An air hose of 8 mm and a sensor lead of 5 mm must pass down through the hollow reducer that turns a robot's tool flange. A tube is to guide them and keep the grease away. It turns with the flange, at up to 195°/s.

Heights count upward from the reducer carrier's lower face:
1. Carrier: bore 42 mm, four M4 threads on a 60 mm circle, and an O-ring of 45 x 2 mm in a groove in its lower face. Below it is a recess 72 mm across and 9 mm deep.
2. The input sleeve, bore 40 mm, spins around the tube at its own speed.
3. A ball bearing, 35 x 47 x 7 mm, steadies the input gear. Its inner ring sits on the tube from 99 to 106 mm.
4. A lip seal for 32 mm runs at 132 to 139 mm.
5. A rotary joint grips the top 12 mm, 32 mm across, ending at 159 mm.

200 a year.

The tube goes in from below, so its outside only gets smaller on the way up. It starts with a 70 mm collar, 4 mm thick. With M4 heads on it, that takes 8 of the recess's 9 mm. Its upper face presses on the carrier's O-ring, inside the screws, so no grease creeps out past the pilot.

A pilot of 41.96 mm centres it in the carrier. Above that it is 38 mm, which leaves 1 mm all round inside the spinning sleeve. At 99 mm it steps down to 34.97 mm. The step supports the bearing's inner ring, which slides on by hand. From 108 mm up it is 32 mm for seal and rotary joint.

The bore is 26 mm throughout. Hose and lead lie side by side in it with room to spare, and the thinnest wall is still 3 mm. Both mouths have 1 mm chamfers, so they don't cut the hose.

I turn it from solid C45 bar of 75 mm and drill the bore, as hollow bar thick enough for the collar has too wide a hole. The seal's track is hardened against dust and ground together with the bearing seat.

The model, in build123d:

```python
"""Wrist cable tube."""

import math
from collections import namedtuple
from build123d import *

FLIP = Rot(180, 0, 0)
Holes = namedtuple("Holes", "what places d depth kind pitch", defaults=("plain", None))  # kind: plain, pointed, counterbore, reamed, tapped, or tapped through


def polar(centre, radius, angle):
    return centre[0] + radius * math.cos(math.radians(angle)), centre[1] + radius * math.sin(math.radians(angle))


def ring(place, count, circle, start=0):
    """Places evenly spaced on a bolt circle."""
    return [place * Pos(*polar((0, 0), circle / 2, start + 360 * k / count)) for k in range(count)]


LEAD_IN = 0.8
SLIDE = 0.03
PITCH = {3: 0.5, 4: 0.7, 5: 0.8, 6: 1, 8: 1.25, 10: 1.5, 12: 1.75, 16: 2, 20: 2.5}
CLEAR = {3: 3.4, 4: 4.5, 5: 5.5, 6: 6.6, 8: 9, 10: 11, 12: 13.5, 16: 17.5, 20: 22}
DRILL_POINT = 0.6  # the slope of a cone of 118 degrees
WRIST_GEAR_BEARING = (35, 47, 7)
WRIST_TUBE_SEAL = (32, 52, 7)
Reducer = namedtuple("Reducer", "ratio flange flange_at pilot pilot_at carrier height bore case_bolts carrier_bolts o_ring face_rings sleeve sleeve_bolts")
WRIST_REDUCER = Reducer(32.54, 196, (9, 27), 160, (6, 66), 130, 72, 42, (12, 178, 8), (8, 90, 8), (162, 2), [(45, 2)], (40, 72, 88), (6, 60, 5))
SPIGOT_PLAY = 0.04  # off the diameter of each pilot and carrier
Stage = namedtuple("Stage", "module pinion wheel width hub washer recess bearing_fit")
WRIST_STAGE = Stage(1.5, 27, 100, 20, 36, (30, 5), 2, 0.015)
BARREL_AT = -150
WRIST_DECK = -36
WRIST_REDUCER_Z = BARREL_AT - WRIST_REDUCER.flange_at[1]
WRIST_TUBE_TOP = WRIST_DECK + 18
WRIST_TUBE_BORE, WRIST_TUBE_COLLAR, WRIST_TUBE_PILOT, WRIST_TUBE_SCREWS = 26, (70, 4), 6, (4, 60, 4)  # the tube is screwed to the reducer's carrier


def turned(profile):
    """A solid of revolution about z, from (radius, z) corners."""
    with BuildPart() as part:
        with BuildSketch(Plane.XZ):
            Polygon(*profile, align=None)
        revolve(axis=Axis.Z)
    return part.part


def stepped(steps, low=LEAD_IN, high=LEAD_IN, way=1):
    """(radius, z) corners of (diameter, from, to) steps, with a lead-in at each end and on each step's edge; way is -1 for a bore."""
    corners = []
    for k, (d, a, b) in enumerate(steps):
        below = low if k == 0 else 0.5 * (way * (d - steps[k - 1][0]) > 2)
        above = high if k == len(steps) - 1 else 0.5 * (way * (d - steps[k + 1][0]) > 2)
        corners += [(d / 2 - way * below, a), (d / 2, a + below)] if below else [(d / 2, a)]
        corners += [(d / 2, b - above), (d / 2 - way * above, b)] if above else [(d / 2, b)]
    return corners


Round = namedtuple("Round", "outside inside holes", defaults=((), ()))  # a turned piece: corners of its outside and of its bore, both with z rising


def tap_drill(holes):
    """Core diameter and drilled depth of a threaded hole."""
    pitch = holes.pitch or PITCH[holes.d]
    return round(holes.d - pitch, 1), holes.depth + math.ceil(2 * pitch)


def drill(*patterns):
    """Cuts patterns of holes in the part that is being built."""
    for holes in patterns:
        r, deep = holes.d / 2, holes.depth
        if holes.kind == "tapped":
            core, drilled = tap_drill(holes)
            profile = [(r, 1), (r, -deep), (core / 2, -deep), (core / 2, -drilled)]
        elif holes.kind == "reamed":
            profile = [(r + 0.5, 1), (r + 0.5, 0), (r, -0.5), (r, -deep)]
        elif holes.kind == "pointed":
            profile = [(r, 1), (r, -deep), (1, -deep - DRILL_POINT * (r - 1))]
        else:
            profile = [(r, 1), (r, -deep)]
        tool = turned([(0, 1), *profile, (0, profile[-1][1])])
        with Locations(*holes.places):
            add(tool, mode=Mode.SUBTRACT)


WRIST_WHEEL_Z = WRIST_REDUCER_Z + WRIST_REDUCER.sleeve[2] - WRIST_STAGE.recess
WRIST_TUBE_STEP, WRIST_TUBE_LONG = WRIST_WHEEL_Z + WRIST_STAGE.width - WRIST_GEAR_BEARING[2] - WRIST_REDUCER_Z, WRIST_TUBE_TOP - WRIST_REDUCER_Z
WRIST_TUBE_SEAT = WRIST_TUBE_STEP + WRIST_GEAR_BEARING[2] + 2
WRIST_TUBE = Round(stepped([(WRIST_TUBE_COLLAR[0], -WRIST_TUBE_COLLAR[1], 0), (WRIST_REDUCER.bore - SPIGOT_PLAY, 0, WRIST_TUBE_PILOT), (38, WRIST_TUBE_PILOT, WRIST_TUBE_STEP),
                            (WRIST_GEAR_BEARING[0] - SLIDE, WRIST_TUBE_STEP, WRIST_TUBE_SEAT), (WRIST_TUBE_SEAL[0], WRIST_TUBE_SEAT, WRIST_TUBE_LONG)], 0.5, 1.5),
                   stepped([(WRIST_TUBE_BORE, -WRIST_TUBE_COLLAR[1], WRIST_TUBE_LONG)], 1, 1, -1),
                   [Holes("screws", ring(Pos(0, 0, -WRIST_TUBE_COLLAR[1]) * FLIP, *WRIST_TUBE_SCREWS[:2]), CLEAR[WRIST_TUBE_SCREWS[2]], WRIST_TUBE_COLLAR[1] + 3)])
shape = WRIST_TUBE

inside = shape.inside or [(0, shape.outside[0][1]), (0, shape.outside[-1][1])]
with BuildPart() as part:
    with BuildSketch(Plane.XZ):
        Polygon(*shape.outside, *inside[::-1], align=None)
    revolve(axis=Axis.Z)
    drill(*shape.holes)

result = part.part
```
